- Door of a small bin in a tape feeder's rear. Used cover foil gathers behind it, and an operator empties the bin by hand.
- Datum: the pivot axis, which runs across the feeder. y points to the front, z up.
- Opening in the rear wall: z −64 to 8, and 8.3 mm wide. The wall's outer face is at y −5.
- Pivot holes: 3 mm in diameter, in the two walls beside the opening, each 2 mm thick.
- It must stay shut without a latch or spring, and open past 90°.
- Other feeders stand close on both sides, so it can only be gripped from behind.
- Load: a fingertip, and loose foil.
- 1,200 a year.

A door so narrow has no room for a separate hinge pin, so the trunnions are part of it. Printed in PA12 it comes out whole, tough enough for a 2.6 mm trunnion, and without a mould that 1,200 small pieces a year would hardly repay.

The trunnions have 0.4 mm of play in their holes and reach 2 mm beyond each side. The panel is 7.7 mm wide, 0.3 mm clear of each wall, and 2 mm thick.

It hangs outside the rear wall, offset behind the pivot. Its weight therefore swings it inward, against the wall, and keeps it shut. It reaches 6 mm below the opening to rest there.

At the bottom a lip stands out 3 mm for a fingertip. The flap opens about 98°, until its face meets the opening's upper edge.

The model, in build123d:

```python
"""Foil flap 1."""

from functools import cache
from build123d import *

SLOT_PITCH = 12.5
FEEDER_PLATE_X = (0.1, 2.1)
SHELL_WALL = 2
FLAP_AT, FLAP_OPENING, FLAP_OUT, FLAP_PIN = (-455, 120), (56, 128), 7.1, 2.6
X = Vector(1, 0, 0)
SIDE = (Plane.YZ, X)


def outline(*points):
    """A polygon through (u, v); a third number rounds that corner."""
    with BuildSketch() as sketch:
        Polygon(*[p[:2] for p in points], align=None)
        for u, v, radius in (p for p in points if len(p) > 2 and p[2]):
            fillet(sketch.vertices().sort_by_distance((u, v))[0], radius)
    return sketch.sketch


def discs(d, *centres):
    with BuildSketch() as sketch:
        with Locations(*centres or [(0, 0)]):
            Circle(d / 2)
    return sketch.sketch


def pad(view, sketch, start, end, mode=Mode.ADD):
    """Extrudes a sketch between two stations on the view's axis."""
    plane, axis = view
    extrude(Pos(axis * min(start, end)) * (plane * sketch), amount=abs(end - start), dir=axis, mode=mode)


@cache
def make_foil_flap(taken):
    """Hangs shut by its weight over the opening of the foil bin, on two trunnions."""
    x0, x1, drop = FEEDER_PLATE_X[1] + 0.3, taken * SLOT_PITCH - SHELL_WALL - 0.4, FLAP_AT[1] - FLAP_OPENING[0] + 6
    inner = 2 - FLAP_OUT
    with BuildPart() as flap:
        pad(SIDE, outline((-1, 2.5), (-FLAP_OUT, -2), (-FLAP_OUT, 3 - drop), (-FLAP_OUT - 3, 2 - drop), (-FLAP_OUT - 3, -drop), (inner, -drop), (inner, -6), (1, -2.5)), x0, x1)
        pad(SIDE, discs(6), x0, x1)
        pad(SIDE, discs(FLAP_PIN), x0 - 2, x1 + 2)
    return flap.part


result = make_foil_flap(1)
```
